Background: a fiddler crab toy shows off one big claw, held up at its front right. The claw is only for looks and grips nothing, but it must read as a claw from across a table, at least 30 mm long.

Requirements, measured from the seat where it crosses its arm, y up along the claw:
- The arm is an upright blade 1.7 mm thick. Its slot, 1.65 mm wide, opens upward from the seat, and the arm continues more than 7 mm below it.
- A barb 0.35 mm high on the slot's inner cheek starts 6 mm above the seat.
- An eye stands close behind and must stay in view, so the claw stays under 22 mm high.
- The toy shakes at 72 Hz with about 0.2 mm amplitude. The claw must also resist a 5 N pull.
- A child fits it by hand; 30,000 a year.

Shaking hardly loads the joint: about 1 g at 0.2 mm and 450 rad/s is 0.04 N. The pull decides it, and the arm's small barb sets what I can get, so 5 N is still to be tested.

The claw is a flat PP blade, 1.7 mm thick, so it is slightly tight in the arm's slot. Its own slot, 1.65 mm wide and open below, straddles the arm, and the two blades steady each other crosswise. The slot's mouth flares for small hands. A notch 0.7 mm deep takes the barb with room to spare.

The outline is about 37 mm long and rises 19 mm above the seat, which leaves most of the eye in view. An open mouth with a pointed tooth makes it read as a claw. I mould it flat, parted on the middle plane, with edges rounded 0.4 mm.

The model, in CadQuery:

```python
"""Raised claw."""

from math import copysign, radians, tan
import cadquery as cq

BLADE = 1.7
BLADE_EDGE = 0.4
GRIP = 0.05  # the slot is this much under the arm's thickness, against rattle; the arm's barb does the holding
LEAD_IN = 0.3
HOLD_RAMP, ENTRY_RAMP, BARB_LAND = 55, 25, 0.3  # every barb lets go over the steep ramp, well short of locking itself
CLAW_CATCH = 6
NOTCH_DEEP = 0.7  # depth of the notch that the arm's barb drops into
CLAW_SLOT = 4.8
CLAW_BACK = [(8, 18.7), (4, 19.3), (-2, 17.5), (-5.5, 11.5), (-6, 4), (-3.5, -2.5), (1, -CLAW_SLOT), (7, -5.4), (18.5, -7.3), (26, -5), (31.5, -0.3)]
CLAW_THUMB = [(27, 0.4), (23, 2)]
CLAW_MOUTH = [(19, 0.7), (16, 2.3), (15.3, 5), (17.5, 6.7), (21, 7), (24, 5.8)]
CLAW_TOOTH = [(25, 7), (30.5, 5)]
CLAW_FINGER = [(27, 10.5), (22, 14.5), (15, 18)]
RIDGE_GAP = BLADE + 0.12


def lean(height, angle):
    return height * tan(radians(angle))


def barb(start, height):
    """Corners of a barb, as (along its arm, off its arm): holding ramp, land, entry ramp."""
    crest = start + lean(height, 90 - HOLD_RAMP)
    return [(start, 0), (crest, height), (crest + BARB_LAND, height), (crest + BARB_LAND + lean(height, 90 - ENTRY_RAMP), 0)]


def notch(start):
    """The notch in a blade's lower face, along +x, that a barb drops into."""
    corners = [(along, off - BLADE / 2) for along, off in barb(start, NOTCH_DEEP)]
    return cq.Workplane("XZ").polyline(corners).close().extrude(RIDGE_GAP / 2, both=True)


def spline(*points):
    return cq.Edge.makeSpline([cq.Vector(x, y, 0) for x, y in points])


def line(start, end):
    return cq.Edge.makeLine(cq.Vector(*start, 0), cq.Vector(*end, 0))


def touch(before, after, radius):
    """Where a corner's fillet touches the edges before and after it, as shares of their lengths."""
    turn = before.tangentAt(1).cross(after.tangentAt(0)).z
    to_centre = cq.Vector(0, 0, copysign(radius, turn))
    u, v = 1.0, 0.0
    for _ in range(30):
        t1, t2 = before.tangentAt(u), after.tangentAt(v)
        centre1 = before.positionAt(u) + to_centre.cross(t1)
        centre2 = after.positionAt(v) + to_centre.cross(t2)
        gap, turn = centre2 - centre1, t1.cross(t2).z
        u += gap.cross(t2).z / turn / before.Length()
        v += gap.cross(t1).z / turn / after.Length()
    return u, v


def rounded(edges, radius):
    """The face inside a closed loop of edges, with every corner filleted."""
    touches = [touch(edge, edges[(i + 1) % len(edges)], radius) for i, edge in enumerate(edges)]
    sides = [edge.trim(edge.paramAt(touches[i - 1][1]), edge.paramAt(touches[i][0])) for i, edge in enumerate(edges)]
    loop = []
    for i, side in enumerate(sides):
        following = sides[(i + 1) % len(sides)]
        loop += [side, cq.Edge.makeTangentArc(side.endPoint(), side.tangentAt(1), following.startPoint())]
    return cq.Face.makeFromWires(cq.Wire.assembleEdges(loop))


outline = rounded(
    [
        spline(*CLAW_BACK),
        spline(CLAW_BACK[-1], *CLAW_THUMB),
        spline(CLAW_THUMB[-1], *CLAW_MOUTH),
        line(CLAW_MOUTH[-1], CLAW_TOOTH[0]),
        line(*CLAW_TOOTH),
        spline(CLAW_TOOTH[-1], *CLAW_FINGER, CLAW_BACK[0]),
    ],
    0.6,
)

claw = (
    cq.Workplane(obj=outline).extrude(BLADE / 2)
    .union(cq.Workplane(obj=outline).extrude(-BLADE / 2))
    .faces("<Z or >Z").edges().fillet(BLADE_EDGE)
)

# cross slot for the arm, with a lead-in
half, mouth = (BLADE - GRIP) / 2, -CLAW_SLOT
slot = (
    cq.Workplane("XY")
    .polyline([(half, 0), (-half, 0), (-half, mouth + 1.2), (-half - 2 * LEAD_IN, mouth - 1), (half + 2 * LEAD_IN, mouth - 1), (half, mouth + 1.2)])
    .close()
    .extrude(BLADE, both=True)
)
claw = claw.cut(slot).cut(notch(CLAW_CATCH).rotate((0, 0, 0), (0, 0, 1), 90))

result = claw
```
